Where the cable leaves a small fibre plug it needs a flexible guard against sharp bends. Zero is the plug's flat rear face. From there a heat-shrunk tube covers the crimp: 4.11 mm in diameter to 6.5, with three dents down to 3.81, the first between 0.8 and 1.4. It then narrows to 3.01 by 7.7 and ends at 14. Beyond it the bare cable is 2.6. The guard is pushed on from the rear and must stay on by itself. Plugs sit side by side 6.25 apart, and the guard may reach 33 behind zero. It lives in a rack at −20 to +65 °C. We make 500,000 cords a year, with one guard each.

Neighbours 6.25 apart set the width: the boot starts at 5.8 and tapers to 4.2 over 28.4 mm. It is moulded in flame-retardant TPE, soft enough to stretch on.

Its front bore is 3.9 and is stretched by 0.2 on the shrink tube. An inner ring of 3.6 drops into the tube's first dent, so the boot holds by shape as well as by grip. Behind the crimp the bore clears the tube and narrows to 2.8 at the tail, so the cable slides.

Four pairs of slots, 0.4 wide, cross each other in turn between 17 and 24 mm. Each pair leaves two webs 1 mm wide that act as a hinge. A slot closes after about 0.4 / 2.4 rad, or 9.5°, so the two pairs in each plane allow some 19° and then stiffen. The mould's halves form the slots and close on the core pin.

CAD program (CadQuery, mm):

```python
"""LC boot."""

import cadquery as cq

EDGE, LEAD = 0.2, 0.3  # broken edges, and lead-ins of fits
CABLE_D = 2.6
FLARE_L = 1.2
RIB_GROOVE = 0.6
RIB_START = 0.8
LC_SLEEVE_L = 6.5
SHRINK_L = 14
LC_BOOT_D, LC_BOOT_TAIL_D, LC_BOOT_L = 5.8, 4.2, 28.4
SLOT_W, SLOT_WEB, SLOT_FIRST, SLOT_PITCH, SLOT_STAGGER = 0.4, 1, 17.3, 4.6, 1.6
BOOT_SEAT, BOOT_RING = 3.9, 3.6  # the boot is stretched on the shrink tube, and its ring lies in the crimp's first dent
LC_BOOT_ROOM = [(BOOT_SEAT + 2 * EDGE, 0), (BOOT_SEAT, 0.5), (BOOT_SEAT, RIB_START), (BOOT_RING, RIB_START + RIB_GROOVE / 2), (BOOT_SEAT, RIB_START + RIB_GROOVE),
                (BOOT_SEAT, LC_SLEEVE_L + LEAD), (3.15, LC_SLEEVE_L + FLARE_L), (3.05, SHRINK_L), (CABLE_D + EDGE, LC_BOOT_L)]


def section(*corners):
    """Half section of a round piece, from (diameter, z) corners."""
    return cq.Workplane("XZ").polyline([(d / 2, z) for d, z in corners]).close()


part = section((LC_BOOT_TAIL_D, LC_BOOT_L), (LC_BOOT_D, 0), *LC_BOOT_ROOM).revolve(360, (0, 0, 0), (0, 1, 0))
for turn, first in ((0, SLOT_FIRST), (90, SLOT_FIRST + SLOT_STAGGER)):  # crossed pairs of slots
    for i in range(2):
        slots = (
            cq.Workplane("XY", origin=(0, 0, first + i * SLOT_PITCH))
            .rarray(1, LC_BOOT_D + SLOT_WEB, 1, 2)
            .box(LC_BOOT_D, LC_BOOT_D, SLOT_W)
            .rotate((0, 0, 0), (0, 0, 1), turn)
        )
        part = part.cut(slots)

result = part
```
